Track wheels run in sand and water, and their lip seals last longer if grit can't reach them directly. A guard is wanted at each end of each wheel. Distances run inward from the guard's back.

- It sits on a still axle of 20.012 mm and must stay put without fasteners.
- A seal sleeve on the same axle ends 3 mm in. A bolted plate presses on the guard's back and clamps the stack through it.
- The wheel turns, at up to about 45 r/min. Its neck is 52 mm in diameter and begins 3.75 mm in.
- A shoulder of the wheel, wider than the neck, begins 8.75 mm in.
- Needed: 720 a year.

A flat washer would leave a straight way to the seals. A cup that hangs over the turning neck makes the grit turn twice through a narrow gap.

The cup's floor is 3 mm thick, which fills the space to the seal sleeve and passes on the bolt's clamping. Its skirt is 5 mm deep and 53.5 mm inside. That leaves 0.75 mm round the neck, at the neck's end and before the wheel's shoulder, and the skirt overlaps the neck by 4.25. The skirt's wall is 2 mm.

The bore is 19.98, so it presses onto the axle with about 0.03 mm of interference. The form is round throughout, so it is turned from S235 bar and parted off.

The model, in build123d:

```python
"""Wheel shield. Its back lies on z = 0, and inward is -z. There the wheel is packed with grease for life, between its seals too."""

from math import acos, sin, tan
from build123d import *

B6204 = (20, 47, 14)
SHIELD_T, SHIELD_WALL, SHIELD_SKIRT, SHIELD_GAP = 3, 2, 5, 0.75  # a cup over a turned neck forms a labyrinth before each pair of seals
NECK_R = 26


def outline(points):
    """A face through corners (x, y) or (x, y, radius)."""
    edges, corners = [], []
    for before, here, after in zip([points[-1], *points], points, [*points[1:], points[0]]):
        p = Vector(*here[:2])
        a, b = ((Vector(*q[:2]) - p).normalized() for q in (before, after))
        r = here[2] if len(here) > 2 else 0
        half = acos(max(-1, min(1, a.dot(b)))) / 2
        corners.append((p + a * (r / tan(half)), p + (a + b).normalized() * (r / sin(half) - r), p + b * (r / tan(half))) if r else (p,))
    for this, following in zip(corners, [*corners[1:], corners[0]]):
        if len(this) == 3:
            edges.append(Edge.make_three_point_arc(*this))
        if (following[0] - this[-1]).length > 1e-6:
            edges.append(Edge.make_line(this[-1], following[0]))
    face = Face(Wire(edges))
    return face if face.normal_at().Z > 0 else -face


def half_section(points):
    """The section of a round piece through (r, z) or (r, z, chamfer), to be revolved about z."""
    out = []
    for before, here, after in zip([points[-1], *points], points, [*points[1:], points[0]]):
        p = Vector(*here[:2])
        out += [tuple(p + (Vector(*q[:2]) - p).normalized() * here[2])[:2] for q in (before, after)] if len(here) > 2 else [here]
    return Plane.XZ * outline(out)


def turned(points):
    with BuildPart() as p:
        revolve(half_section(points), Axis.Z)
    return p.part


shaft = B6204[0]
tight = 0.02
neck = NECK_R

bore, inside, end = (shaft - tight) / 2, neck + SHIELD_GAP, -SHIELD_T - SHIELD_SKIRT

result = turned([(bore, 0), (inside + SHIELD_WALL, 0, 0.5), (inside + SHIELD_WALL, end), (inside, end), (inside, -SHIELD_T), (bore, -SHIELD_T, 0.5)])
```
